- Lower half of a cordless pool floor robot: takes in water and dirt from below, keeps 2.5 L, and shows how full it is. 50,000 a year.
- Datum: pool floor under the centre; X is travel.
- Shell rests at height 61.5, inside radius 172.3.
- Filter stands at height 52.5 and seals on the wall at radius 170.2. Round the pod it rests at height 59.
- Pump pod, radius 50, reaches down the middle to height 22 and is worked from below.
- Wheels 90 across, inner sides at Y ±146, on 6 mm axles at height 45.
- Casters pivot at X ±142 on 7 mm stems, 20° each way in 4° clicks. Each has a sprung tooth 22.5 from its pivot, and hangs by a washer at height 47.
- Four latch hooks at 45° to X, 14 wide, top faces at height 29.5. Each lifts 21 N, or 84 N if one takes all. A latch is 30 wide, and snaps shut by a 1.4 bump on each side, at height 32.5 to 36.5.
- Two steel bars, 105 x 40 x 10, at Y ±117, each on two screws at X ±40.
- Two silicone flaps, 34 x 96 x 1, shut the inlets from above, screwed down at X ±71.
- Two drain flaps, 78 x 26 x 1, under the floor at Y ±76, sag open when the robot is lifted out; mesh inside keeps the dirt in.
- Two brushes under the floor at X ±76, each on eight barbed 4 mm studs.
- Chlorinated water, 30 °C.

The owner must see the dirt, and the hooks and wheels load the walls, so I choose smoked PC, moulded with 3 mm walls in a polished tool. Two slides form the wheel wells and axle bores; everything else draws straight.

The floor lies 8 mm above the pool's. Two mouths of 12 × 84 mm rise 9 mm above the inside floor, which alone keeps only the lowest 0.4 L of dirt from running back out; the flaps over them hold in the rest. An open chimney of 52 mm radius leaves 2 mm round the pod and lets a hand reach it from below.

A lip of 171.9 mm radius centres the shell with 0.4 mm to spare. Over each hook two struts stand down from the rim and take the lift. Gusseted stubs carry the axles close to the wheels. A rack of small teeth round each caster's pivot gives the 4° clicks, and two pegs end the swing. Screw holes are 2.5 mm for 2.9 mm screws, as PC cracks in a tighter one.

The model, in build123d:

```python
"""Tray."""

import functools
import math
from build123d import *

DRAFT = 1
RIB_DRAFT = 0.6
WALL = 3  # shell, tray and pod
THIN = 2  # ribs and lesser walls
PLAY = 0.3  # between mouldings that move or slip together
BOSS_D = 7
PILOT_D = 2.3
PILOT_DEPTH, PC_PILOT_D = 8.5, 2.5  # PC takes a wider pilot, or it cracks
SPACER_D, SQUEEZED = 5, 0.8  # a screw seats on a spacer, which leaves the rubber round it this share of its thickness
BODY_R = 175
RIM_Z = 61.5  # where shell and tray meet
ARCH_R = 51.5
RIB_ANGLES = (12, 69, 111, 168, 192, 249, 291, 348)  # they pinch the filter between tray and shell
RIB_R, RIB_T = 163, 1.6
LATCH_ANGLES = (45, 135, 225, 315)
LATCH_W = 30
LATCH_LOW_Z = 27
HINGE_R = 170.3
HINGE_PIN_Y = 19.8
POCKET_R = 166.8
TRAY_POCKET_W = 33.4
CHEEK_R, CHEEK_Y = 173.8, 18.3
PROP_R, PROP_W, PROP_Z, PROP_TAPER = 163.5, 11, (10, 30), 7  # the tapered rib under each latch
BUMP_Z, BUMP_H, BUMP_CATCH = (32.5, 36.5), 1.4, 0.8  # the tray's ridges are upright, so no height changes the catch
HOOK_T = 2.5
HOOK_PLAY = 0.4
STRUT_R, STRUT_Y = 172.4, 5  # two struts bear on the hook's root, outside the hinge, so that the load holds the latch shut
FLOOR_Z = 8
TRAY_SIDE = ((159.5, FLOOR_Z, 1.2), (160, 24, 8), (172.5, 34, 10), (174, RIM_Z))  # radius, height, rounding
TRAY_INSIDE = ((156.5, FLOOR_Z + WALL, 1), (157, 25.4, 11), (169.5, 35.4, 7), (170.4, RIM_Z + WALL))
LIP_R = 171.9  # it centres the shell
WELL_R, WELL_Y, WELL_FLARE = 48, 144, 2.5
BAY_X, BAY_R, BAY_Z, BAY_EDGE = 165, 47, 34, 8  # the casters' recesses
CHIMNEY_R = 52
MOUTH_X, MOUTH_SIZE, MOUTH_TOP_Z = 88, (12, 84), 20
FLAP_W = 96
FLAP_T = 1
STRIP_X = 71
STRIP_SCREW_Y = (-38, 0, 38)
BRUSH_X = 76
BRUSH_SWEEP = 30
BRUSH_BLADES = 6
BRUSH_PITCH = 13
BRUSH_STUD_D = 4
BRUSH_STUD_Y = (10, 30)
BRUSH_WING_STUDS = (13, 42)
DRAIN_Y = 76
DRAIN_WINDOW = (11, 14)
DRAIN_WINDOW_X = (-27, -13, 13, 27)
DRAIN_KEY = (SPACER_D, 7.5)
GATE_PAD_X, GATE_PAD_Z = 59, 7
BALLAST_Y = 117
BALLAST_T = 10
BALLAST_SCREW_X = 40
FILTER_Z = (52.5, RIM_Z)
FILTER_T = 2.5
WHEEL_D = 90
WHEEL_Y = 146
WHEEL_HUB_Z = 9
AXLE_D = 6
STUB_D = 11.5
GUSSET_R = 24
CASTER_X = 142
CASTER_SWING = 20
CLICK = 4
CLICK_R = 22.5
CLICK_L = 2.4
CLICK_H = 0.7
STEM_PLAY = 0.2  # the washer holds the tooth at the rack's root, deeper than this play lets it sag, so that a caster in the air stays set
FORK_TOP_Z = 33.2
FORK_CROWN_T = 2.4
STEM_D = 7
STEM_TAPER = 3
STEM_TOP_Z = 47
TAIL_W = 5
PEG_D = 3
PEG_R = 14
AXLE_Z = WHEEL_D / 2
FLOOR_TOP_Z = FLOOR_Z + WALL
HOOK_TOP_Z = LATCH_LOW_Z + HOOK_T
FORK_UNDER_Z = FORK_TOP_Z - FORK_CROWN_T
STRIP_Z = MOUTH_TOP_Z + SQUEEZED * FLAP_T
DRAIN_WASHER_Z = FLOOR_Z - SQUEEZED * FLAP_T
BALLAST_TOP_Z = FLOOR_TOP_Z + BALLAST_T


def tan(degrees):
    return math.tan(math.radians(degrees))


def polar(radius, degrees):
    return radius * math.cos(math.radians(degrees)), radius * math.sin(math.radians(degrees))


def around(*angles):
    return Locations(*[Rot(0, 0, angle) for angle in angles])


def outline(*corners):
    """A face through corners (u, v); a third number rounds that corner."""
    with BuildSketch() as face:
        Polygon(*[corner[:2] for corner in corners], align=None)
        for u, v, radius in (corner for corner in corners if len(corner) == 3):
            fillet(face.vertices().sort_by_distance((u, v, 0))[0], radius)
    return face.sketch


def rectangle(length, width, radius=0, at=(0, 0)):
    with BuildSketch() as face:
        with Locations(at):
            RectangleRounded(length, width, radius) if radius else Rectangle(length, width)
    return face.sketch


def turned(*corners, span=360):
    """The section (radius, height) revolved about Z; a part of a turn lies evenly about +X."""
    with BuildPart() as solid:
        with BuildSketch(Plane.XZ.rotated((0, 0, -span / 2 if span < 360 else 0))):
            add(outline(*corners))
        revolve(axis=Axis.Z, revolution_arc=span)
    return solid.part


def prism(face, root, tip, draft=0):
    """The face drawn from height root to height tip; with draft it narrows toward the tip."""
    with BuildPart() as solid:
        extrude(face, abs(tip - root), dir=(0, 0, 1), taper=draft)
        if tip < root:
            mirror(about=Plane.XY, mode=Mode.REPLACE)
    return Pos(0, 0, root) * solid.part


def rod(diameter, root, tip, draft=0):
    """A round boss or hole with that diameter at its tip, and wider by the draft at its root."""
    return turned((0, root), (diameter / 2 + abs(tip - root) * tan(draft), root), (diameter / 2, tip), (0, tip))


def tube(inner_r, outer_r, root, tip, draft=0):
    grow = abs(tip - root) * tan(draft)
    return turned((inner_r - grow, root), (outer_r + grow, root), (outer_r, tip), (inner_r, tip))


def rib(start, end, thickness, root, tip, draft=RIB_DRAFT):
    """A rib along X, with that thickness at its tip."""
    grow = 2 * abs(tip - root) * tan(draft)
    return prism(rectangle(abs(end - start) + grow, thickness + grow, at=((start + end) / 2, 0)), root, tip, draft)


def across(face, start, end):
    """A face drawn in (x, z), extruded along Y."""
    with BuildPart() as solid:
        with BuildSketch(Plane.XZ.offset(-start)):
            add(face)
        extrude(amount=start - end)
    return solid.part


def pilot(mouth, bottom, diameter=PILOT_D):
    """The cored hole of a thread-forming screw, with its lead-in."""
    way, radius = math.copysign(0.4, bottom - mouth), diameter / 2 + 0.03
    return turned((0, mouth), (radius + 0.3, mouth), (radius, mouth + way), (radius - abs(bottom - mouth) * tan(RIB_DRAFT), bottom), (0, bottom))


def detent_flank(y):
    """Where a latch's bump and the tray's ridge meet, outward from the hinge; the flank slopes at 45 degrees."""
    return LATCH_W / 2 + 0.35 - y


def wheel_well(grow, draft=0):
    """The recess for the wheel at +Y; with grow, its housing."""
    radius = WELL_R + grow
    with BuildPart() as well:
        with BuildSketch(Plane.XZ.offset(-BODY_R - 30)):
            with BuildLine():
                side = Line((radius + WELL_FLARE, 0), Vector(0, AXLE_Z) + polar(radius, 3))
                arch = ThreePointArc(side @ 1, (0, AXLE_Z + radius), Vector(0, AXLE_Z) + polar(radius, 177))
                Polyline(arch @ 1, (-radius - WELL_FLARE, 0), side @ 0)
            make_face()
            if draft:
                offset(amount=(BODY_R + 30 - WELL_Y) * tan(draft), kind=Kind.INTERSECTION)
        extrude(amount=BODY_R + 30 - WELL_Y + (grow + 1 if grow else 0), taper=draft)
        if grow:
            split(bisect_by=Plane((0, WELL_Y - grow, AXLE_Z), z_dir=(0, 1, -tan(0.5))))
    return well.part


@functools.cache
def tray_body(inset):
    """The tray as a solid; with inset, what lies that far inside its skin."""
    part = inset / WALL
    side = [tuple(a + (b - a) * part for a, b in zip(out, into)) for out, into in zip(TRAY_SIDE, TRAY_INSIDE)]
    top = side[-1][1]
    with BuildPart() as body:
        add(turned((0, FLOOR_Z + inset), *side, (0, top)))
        with Locations((BAY_X, 0), (-BAY_X, 0)):
            add(turned((0, 0), (BAY_R + inset + 0.3, 0), (BAY_R + inset - 0.7, BAY_Z + inset, BAY_EDGE + inset), (0, BAY_Z + inset)), mode=Mode.SUBTRACT)
        if inset:
            with around(0, 180):
                add(wheel_well(inset), mode=Mode.SUBTRACT)
        # each latch lies in a pocket, over a hollow rib
        prop_w = PROP_W - 1.6 * inset
        with around(*LATCH_ANGLES):
            add(prism(rectangle(30, TRAY_POCKET_W + 2 * inset + 0.8, at=(POCKET_R - inset + 14.6, 0)), LATCH_LOW_Z - 3, top + 1, RIB_DRAFT), mode=Mode.SUBTRACT)
            add(prism(rectangle(20, prop_w, prop_w / 2 - 0.1, at=(PROP_R - 0.8 * inset - 10, 0)), PROP_Z[1], PROP_Z[0] + inset, PROP_TAPER))
        add(rod(2 * (CHIMNEY_R + inset), 0, FILTER_Z[1] - FILTER_T if inset else top, DRAFT), mode=Mode.SUBTRACT)
    return body.part


def caster_pegs():
    """They stop the fork's tail at each end of its swing."""
    angle = CASTER_SWING + math.degrees(math.asin((TAIL_W + PEG_D) / 2 / PEG_R))
    return [Vector(CASTER_X, 0) + polar(PEG_R, 180 + side * angle) for side in (1, -1)]


def click(root, way, length, height=CLICK_H):
    """A tooth of the casters' detent, with flanks of 45 degrees; it lies along X, and points up or down from the height root."""
    tip = root + way * height
    section = outline((-height - 0.05, root), (height + 0.05, root), (0.05, tip), (-0.05, tip))
    return Pos(CLICK_R, 0) * Rot(0, 0, 90) * across(section, -length / 2, length / 2)


def detent_ridge():
    """Runs up the side of a latch's pocket. The bump rides in over its slope of 30 degrees."""
    crest, foot, low = LATCH_W / 2 + BUMP_H - BUMP_CATCH, CHEEK_Y - 1, BUMP_Z[0] - 1.5
    flank = lambda y: HINGE_R + detent_flank(y) + 0.15
    toe = flank(crest) + 0.4 + (foot - crest) / tan(30)
    with BuildSketch() as section:
        add(outline((flank(foot), CHEEK_Y), (flank(foot), foot), (flank(crest), crest), (flank(crest) + 0.4, crest), (toe, foot), (toe, CHEEK_Y)))
        offset(amount=(RIM_Z - low) * tan(0.5), kind=Kind.INTERSECTION)
    return prism(section.sketch, RIM_Z, low, 0.5)


def mouth():
    return prism(rectangle(*MOUTH_SIZE, 3, at=(MOUTH_X, 0)), MOUTH_TOP_Z, FLOOR_Z, DRAFT)


def brush_places(middle, wings):
    """Places along a brush, from its origin: so far to each side of its middle, and so far out along each wing."""
    knee = BRUSH_BLADES * BRUSH_PITCH / 2
    return [place for side in (1, -1) for place in (*[Pos(0, side * y) for y in middle],
                                                    *[Pos(0, side * knee) * Rot(0, 0, -side * BRUSH_SWEEP) * Pos(0, side * y) for y in wings])]


rim_r, lip_z, stub_y = TRAY_SIDE[-1][0], RIM_Z + WALL, WHEEL_Y + WHEEL_HUB_Z - PLAY
ballast_boss_z, ridge, rack_tooth = BALLAST_TOP_Z - 0.4, detent_ridge(), click(BAY_Z, -1, CLICK_L + 0.8)
with BuildPart() as lip:
    add(tube(LIP_R - WALL, LIP_R, RIM_Z, lip_z))
    with around(*LATCH_ANGLES):
        add(prism(rectangle(30, 2 * HINGE_PIN_Y + 1, at=(BODY_R, 0)), RIM_Z, lip_z), mode=Mode.SUBTRACT)
with BuildPart() as tray:
    add(tray_body(0))
    with around(*LATCH_ANGLES):
        with Locations((0, CHEEK_Y), (0, -CHEEK_Y)):
            add(rib(PROP_R - 4, CHEEK_R, THIN, RIM_Z, LATCH_LOW_Z, 0.5))  # cheeks beside the latch
        with Locations((0, STRUT_Y), (0, -STRUT_Y)):
            add(rib(POCKET_R - 1, STRUT_R, 1.6, RIM_Z, HOOK_TOP_Z + HOOK_PLAY, 0.5))
        add([ridge, mirror(ridge, Plane.XZ, mode=Mode.PRIVATE)])
    add(lip.part)
    add(tray_body(WALL), mode=Mode.SUBTRACT)
    with around(0, 180):
        add(wheel_well(WALL) & rod(2 * rim_r - 2.4, RIM_Z, AXLE_Z + ARCH_R + 1, DRAFT))
        add(wheel_well(0, RIB_DRAFT), mode=Mode.SUBTRACT)
        with Locations(Pos(0, 0, AXLE_Z) * Rot(-90, 0, 0)):
            add(rod(STUB_D, WELL_Y - 1, stub_y, DRAFT))
            cone = turned((0, WELL_Y - 1), (GUSSET_R, WELL_Y - 1), (GUSSET_R, WELL_Y + 0.6), (STUB_D / 2 - 1, stub_y - 0.5), (0, stub_y - 0.5))
            for angle in (0, 90):
                add(Rot(0, 0, angle) * rib(1 - GUSSET_R, GUSSET_R - 1, 1.8, WELL_Y - 1, stub_y) & cone)
            add(rod(AXLE_D + 0.1, WELL_Y - 2 * WALL, BODY_R), mode=Mode.SUBTRACT)
    with around(*RIB_ANGLES):
        add(rib(RIB_R, BODY_R, RIB_T, LATCH_LOW_Z, FILTER_Z[0]) & tray_body(1))  # the filter stands on these
    # all that follows is alike at both ends
    with around(0, 180):
        add(prism(rectangle(MOUTH_SIZE[0] + 2 * THIN + 0.4, MOUTH_SIZE[1] + 2 * THIN + 0.4, 5.2, at=(MOUTH_X, 0)), FLOOR_TOP_Z, MOUTH_TOP_Z, DRAFT))
        add(mouth(), mode=Mode.SUBTRACT)
        add(Pos(STRIP_X, 0) * Rot(0, 0, 90) * rib(-FLAP_W / 2, FLAP_W / 2, THIN, FLOOR_TOP_Z, MOUTH_TOP_Z))
        with Locations(*[(STRIP_X, y) for y in STRIP_SCREW_Y]):
            add(rod(BOSS_D, FLOOR_TOP_Z, MOUTH_TOP_Z, DRAFT))
            add(rod(SPACER_D, MOUTH_TOP_Z, STRIP_Z))
            add(pilot(STRIP_Z, STRIP_Z - PILOT_DEPTH, PC_PILOT_D), mode=Mode.SUBTRACT)
        with Locations((BRUSH_X, 0)), Locations(*brush_places(BRUSH_STUD_Y, BRUSH_WING_STUDS)):
            add(rod(BRUSH_STUD_D, FLOOR_Z, FLOOR_TOP_Z), mode=Mode.SUBTRACT)
        with Locations((0, DRAIN_Y)):
            add(rod(BOSS_D, FLOOR_TOP_Z, FLOOR_Z + PILOT_DEPTH + THIN, DRAFT))
            add(prism(rectangle(*DRAIN_KEY, 1.6), FLOOR_Z, DRAIN_WASHER_Z))
            add(pilot(DRAIN_WASHER_Z, FLOOR_Z + PILOT_DEPTH, PC_PILOT_D), mode=Mode.SUBTRACT)
        with Locations(*[(x, DRAIN_Y) for x in DRAIN_WINDOW_X]):
            add(prism(rectangle(*DRAIN_WINDOW, 2), FLOOR_Z, FLOOR_TOP_Z), mode=Mode.SUBTRACT)
        with Locations((BALLAST_SCREW_X, BALLAST_Y), (-BALLAST_SCREW_X, BALLAST_Y)):
            add(rod(BOSS_D - 0.5, FLOOR_TOP_Z, ballast_boss_z, DRAFT))
            add(pilot(ballast_boss_z, FLOOR_TOP_Z - 0.5, PC_PILOT_D), mode=Mode.SUBTRACT)
        with Locations((CASTER_X, 0)):
            add(rod(STEM_D + STEM_PLAY + 2 * THIN, BAY_Z + 1, STEM_TOP_Z, STEM_TAPER))
            add(rod(STEM_D + STEM_PLAY, BAY_Z, STEM_TOP_Z, STEM_TAPER), mode=Mode.SUBTRACT)
            with PolarLocations(0, 2 * CASTER_SWING // CLICK + 2, -CASTER_SWING - CLICK / 2, 2 * CASTER_SWING + CLICK, endpoint=True):
                add(rack_tooth)
        with Locations(*caster_pegs()):
            add(rod(PEG_D, BAY_Z + 1, FORK_UNDER_Z))
    add(Pos(GATE_PAD_X, 0) * rod(BOSS_D - 0.6, FLOOR_Z, GATE_PAD_Z, 10))  # where the sprue is cut off

result = tray.part
```
